A toy's arm drive needs an intermediate gear that slows the motion in two steps. Heights are measured from the 4 mm hub face on which it rests.

- It turns freely on a fixed 2.0 mm steel pin. The ceiling is at 6.6 mm.
- Driver: nylon pinion, 19 teeth, module 0.5, 20°, profile shift +0.3, dedendum 1.5 modules to clear long teeth, axis 13 mm away, teeth from -0.4 to 2.75 mm, 202 rpm.
- Driven: nylon gear on that same axis, 36 teeth, shift -0.3, addendum 1.25 modules, teeth from 3.5 to 6.0 mm. It must turn at about 52 rpm.
- If the output jams, the driver delivers up to 50 mN m before a clutch slips.
- Greased, indoors, quiet; 200,000 a year.

The 13 mm centre distance sets the teeth: 52 in each pair, so 33 on the wheel and 16 on the pinion. That gives 202 × 19/33 × 16/36 = 52 rpm. Both mates are nylon, so I use acetal, which runs well against it, and mould wheel and pinion in one piece.

The wheel is 2.5 mm wide and lies wholly within the driver's teeth. The pinion continues to 6.3 mm, which covers the driven gear and leaves 0.3 mm under the ceiling. In a jam the pinion's teeth carry 50 × 33/19 / 4 = 22 N.

The bore is 2.15 mm. Since that play lets the gear shift under load, the wheel's teeth are longer than standard, with an addendum of 1.25 modules, and stay in mesh. The wheel's underside is sunk 0.7 mm between hub and rim. A pin gate there leaves its stub where nothing rubs.

The model, in CadQuery:

```python
"""Idler gear."""

import math
import cadquery as cq

BOSS_D = 4.6
LEAD_IN = 0.3
END_PLAY = 0.3
MODULE, PRESSURE_ANGLE, SHIFT, THINNING, FACE = 0.5, 20, 0.3, 0.04, 2.5
LONG_ADDENDUM, DEEP_DEDENDUM, GEAR_BORE = 1.25, 1.5, 2.15
WEB_SINK = 0.7  # a wheel's back is sunk, so that the stub of its gate touches nothing
ARM_FIRST, ARM_SECOND = (19, 33), (16, 36)
GEARBOX_ROOF = 48
IDLER_Z = 41.4


def polar(r, degrees):
    return r * math.cos(math.radians(degrees)), r * math.sin(math.radians(degrees))


def bore(d, depth):
    """A hole from its mouth to its end, with a lead-in chamfer."""
    r = d / 2
    profile = [(0, 0), (r + LEAD_IN, 0), (r, LEAD_IN), (r, depth), (0, depth)]
    return turned(profile)


def turned(profile):
    """A profile of (radius, height) points revolved about Z."""
    return cq.Workplane("XZ").polyline(profile).close().revolve(360, (0, 0), (0, 1))


IDLER_TOP = GEARBOX_ROOF - END_PLAY


def involute(angle):
    return math.tan(angle) - angle


def half_tooth(teeth, shift, r):
    """Half the angle that a tooth takes up at the radius r."""
    alpha = math.radians(PRESSURE_ANGLE)
    base = MODULE * teeth / 2 * math.cos(alpha)
    at_pitch = (math.pi / 2 + 2 * shift * math.tan(alpha) - THINNING / MODULE) / teeth
    return at_pitch + involute(alpha) - involute(math.acos(min(base / r, 1)))


def spur_gear(teeth, shift, start, end, addendum=1.0, dedendum=1.25):
    """An involute spur gear from start to end along Z, with a tooth on +X."""
    pitch = MODULE * teeth / 2
    root, tip = pitch + MODULE * (shift - dedendum), pitch + MODULE * (shift + addendum)
    foot = pitch * math.cos(math.radians(PRESSURE_ANGLE))
    middle = (foot + tip) / 2

    def flank(r, s, k):
        return polar(r, 360 * k / teeth + s * math.degrees(half_tooth(teeth, shift, r)))

    outline = cq.Workplane("XY", origin=(0, 0, start)).moveTo(*flank(root, -1, 0))
    for k in range(teeth):
        if k > 0:
            outline = outline.lineTo(*flank(root, -1, k))
        outline = (
            outline.lineTo(*flank(foot, -1, k))
            .threePointArc(flank(middle, -1, k), flank(tip, -1, k))
            .lineTo(*flank(tip, 1, k))
            .threePointArc(flank(middle, 1, k), flank(foot, 1, k))
            .lineTo(*flank(root, 1, k))
        )
    return outline.close().extrude(end - start)


def pinion(teeth, start, end):
    return spur_gear(teeth, SHIFT, start, end, dedendum=DEEP_DEDENDUM)


def wheel(teeth, start, end):
    return spur_gear(teeth, -SHIFT, start, end, addendum=LONG_ADDENDUM)


def web_radii(teeth, hub_d):
    return hub_d / 2 + 0.3, MODULE * teeth / 2 - 1.8


def sunk_web(teeth, hub_d):
    """The hollow in a wheel's back, between its hub and its rim."""
    inner, outer = web_radii(teeth, hub_d)
    return turned([(inner, 0), (inner + 0.2, WEB_SINK), (outer - 0.2, WEB_SINK), (outer, 0)])


result = (
    wheel(ARM_FIRST[1], 0, FACE)
    .cut(sunk_web(ARM_FIRST[1], BOSS_D))
    .union(pinion(ARM_SECOND[0], FACE, IDLER_TOP - IDLER_Z))
    .cut(bore(GEAR_BORE, IDLER_TOP - IDLER_Z))
)
```
